At the front left of a crawler's deck a bracket must reach outward to carry the edge of a light tool platform. It is welded to the outer side of a 60 mm square deck rail, and its top lies 4 mm below the rail's. From the rail's face outward and from the bracket's middle forward, the platform's M12 bolts come at 135 and −62, 135 and 100, 60 and −18, and 60 and 125 mm. The worst load is 1 kN at the outer edge, in mud and rain. 100 a year are needed.

The bolts are spread over an area, so the bracket is a plate with a folded leg along its front and rear edges. It is 5 mm S235, laser-cut and bent, 164 mm long and 296 mm wide, which takes in all four holes.

The legs taper from 104 mm at the rail to 28 mm at the tip, as the bending does. Only their upper 50 mm meet the rail's flat side; the rest hangs below it. Those 50 mm are enough: 1 kN at the tip gives 164 N m, or 39 MPa in the two legs.

The foremost hole's edge comes within about 6 mm of the bend and would be pulled oval if it were cut in the flat. The 13.5 mm holes are therefore drilled after bending. The underside is open, so nuts are easy to reach.

The part in build123d (millimetres):

```python
"""Left wing."""

from build123d import *

FIXING_D = 13.5  # clearance holes for the platform's M12 bolts
SHEET = 5
SHEET_R = 5
WING_L = 164
WING_W = 296
WING_TIP = 28
WING_ROOT = 104
WING_HOLES = [(135, -62), (135, 100), (60, -18), (60, 125)]


def channel_section(w, h, t, r):
    """A channel that opens downward, its back on y = 0."""
    with BuildSketch() as section:
        with Locations((0, -h)):
            RectangleRounded(w, 2 * h, r + t)
            RectangleRounded(w - 2 * t, 2 * (h - t), r, mode=Mode.SUBTRACT)
        Rectangle(w, h, align=(Align.CENTER, Align.MAX), mode=Mode.INTERSECT)
    return section.sketch


def outline(*corners):
    """A closed outline through (x, y) or (x, y, corner radius)."""
    with BuildSketch() as shape:
        with BuildLine():
            Polyline(*[c[:2] for c in corners], close=True)
        make_face()
        for c in corners:
            if len(c) == 3:
                fillet(shape.vertices().sort_by_distance((*c[:2], 0))[0], c[2])
    return shape.sketch


hand = -1

with BuildPart() as bracket:
    extrude(Plane.YZ * channel_section(WING_W, WING_ROOT, SHEET, SHEET_R), amount=WING_L)
    extrude(Plane.XZ * outline((0, -WING_ROOT), (WING_L, -WING_ROOT), (WING_L, -WING_TIP)), amount=WING_W, both=True, mode=Mode.SUBTRACT)
    with Locations(*WING_HOLES):
        Hole(FIXING_D / 2)
    if hand < 0:
        mirror(about=Plane.YZ, mode=Mode.REPLACE)

result = bracket.part
```
